A wire reel of 30.5 kg with its coil runs on one overhung axle, 200 a year, with its weight 94 mm from the bracket that holds it. The bracket has an M16 thread, 27 mm deep. Measured from the bracket's face, the reel's two plastic bushes, 20.2 mm bore and 24 mm long, have their outer flange faces at 18 and 170 mm. Beyond them sit a 3 mm brake washer, which must not turn, a spring 30 mm across set to 25 mm long, and an M12 hand nut. Operators set the drag by hand, and must not be able to squeeze the spring, 14 N/mm and 32 mm free, beyond about 170 N.

The overhang asks for a stiff shaft with a firm root. It is turned from C45, threaded at both ends and zinc plated.

A 28 mm collar, 18 mm long, bears on the bracket and sets the first bush's place. Two flats take a 24 mm spanner. The M16 thread behind the collar has a 13.2 mm neck, the weakest section: 299 N × 94 mm = 28 N m, or 125 MPa even if the collar bore nothing.

The bushes run on a plain 20 mm diameter. From 168 mm a flat, 8 mm from the axis, fits the brake washer's own flat and keeps it still while the reel turns, so the nut cannot be wound along.

That diameter ends at 193 mm, 5 mm before the nut's working place. The nut bottoms there with the spring 12 mm shorter than free: 12 × 14 = 168 N. Past the shoulder the M12 thread runs to the end.

The part in build123d (millimetres):

```python
"""Reel axle. z runs along it toward the hand nut; the bracket's face is at z = 12."""

import math
from build123d import *

CUT = Mode.SUBTRACT
AXLE_D = 20
ARM_Y = -50
REEL_CLAMP_REAR = 62
REEL_Y = 54
REEL_W = 104
REEL_HUB = (56, 20)
BUSH_FLANGE, DRAG_T, DRAG_FLAT, DRAG_SPRING_L, DRAG_THREAD = 4, 3.04, 8, 25, 32


def outline(*corners):
    """A face on XY through (x, y), or (x, y, radius) where the corner is rounded."""
    ends, edges = [], []
    for before, (x, y, *radius), after in zip(corners[-1:] + corners[:-1], corners, corners[1:] + corners[:1]):
        p = Vector(x, y)
        if not radius or not radius[0]:
            ends.append((p, p))
            continue
        u, v = (Vector(*before[:2]) - p).normalized(), (Vector(*after[:2]) - p).normalized()
        half = math.acos(u.dot(v)) / 2
        a, b = p + u * (radius[0] / math.tan(half)), p + v * (radius[0] / math.tan(half))
        edges.append(Edge.make_three_point_arc(a, p + (u + v).normalized() * (radius[0] / math.sin(half) - radius[0]), b))
        ends.append((a, b))
    edges += [Edge.make_line(a[1], b[0]) for a, b in zip(ends, ends[1:] + ends[:1]) if (a[1] - b[0]).length > 1e-6]
    face = Face(Wire(edges))
    return face if face.normal_at().Z > 0 else -face


def stepped(start, outside, inside=(), edge=0.5):
    """Half the section of a turned piece on XZ, with its edges broken. outside and inside: (diameter, z where it ends), or (diameter, z, diameter there) for a cone."""
    def side(steps):
        z, points = start, []
        for d, to, *cone in steps:
            points += [Vector(d / 2, z), Vector((cone or [d])[0] / 2, to)]
            z = to
        return points
    within = side(inside or [(0, outside[-1][1])])
    ring = side(outside) + within[::-1]
    ring = [p for p, q in zip(ring, ring[1:] + ring[:1]) if (p - q).length > 1e-6]
    corners = []
    for a, p, b in zip(ring[-1:] + ring[:-1], ring, ring[1:] + ring[:1]):
        u, v = (a - p).normalized(), (b - p).normalized()
        broken = edge and p.X > 0 and p not in within[1:-1] and v.cross(u).Z > 0.99 and min((a - p).length, (b - p).length) > 2.8 * edge
        corners += [p + u * edge, p + v * edge] if broken else [p]
    return Plane.XZ * outline(*[(p.X, p.Y) for p in corners])


def block(x, y, z, mode=Mode.ADD):
    """A box between pairs of coordinates."""
    with Locations((sum(x) / 2, sum(y) / 2, sum(z) / 2)):
        Box(abs(x[1] - x[0]), abs(y[1] - y[0]), abs(z[1] - z[0]), mode=mode)


def both(size):
    return (-size, size)


REEL_FRONT = REEL_Y - REEL_HUB[1] - BUSH_FLANGE
REEL_REAR = REEL_Y + REEL_W + REEL_HUB[1] + BUSH_FLANGE
DRAG_NUT = REEL_REAR + DRAG_T + DRAG_SPRING_L
DRAG_END = DRAG_NUT - 5

root = ARM_Y + REEL_CLAMP_REAR
with BuildPart() as axle:
    revolve(stepped(root - 24, [(16, root - 4), (13.2, root), (28, REEL_FRONT), (AXLE_D, DRAG_END), (9.6, DRAG_END + 3.5), (12, DRAG_END + DRAG_THREAD)]), Axis.Z)
    block((DRAG_FLAT, 20), both(20), (REEL_REAR - 2, DRAG_END), CUT)  # it keeps the drag washer from turning
    for s in (-1, 1):  # flats for a 24 spanner
        block((s * 12, s * 20), both(20), (root + 3, REEL_FRONT - 3), CUT)

result = axle.part
```
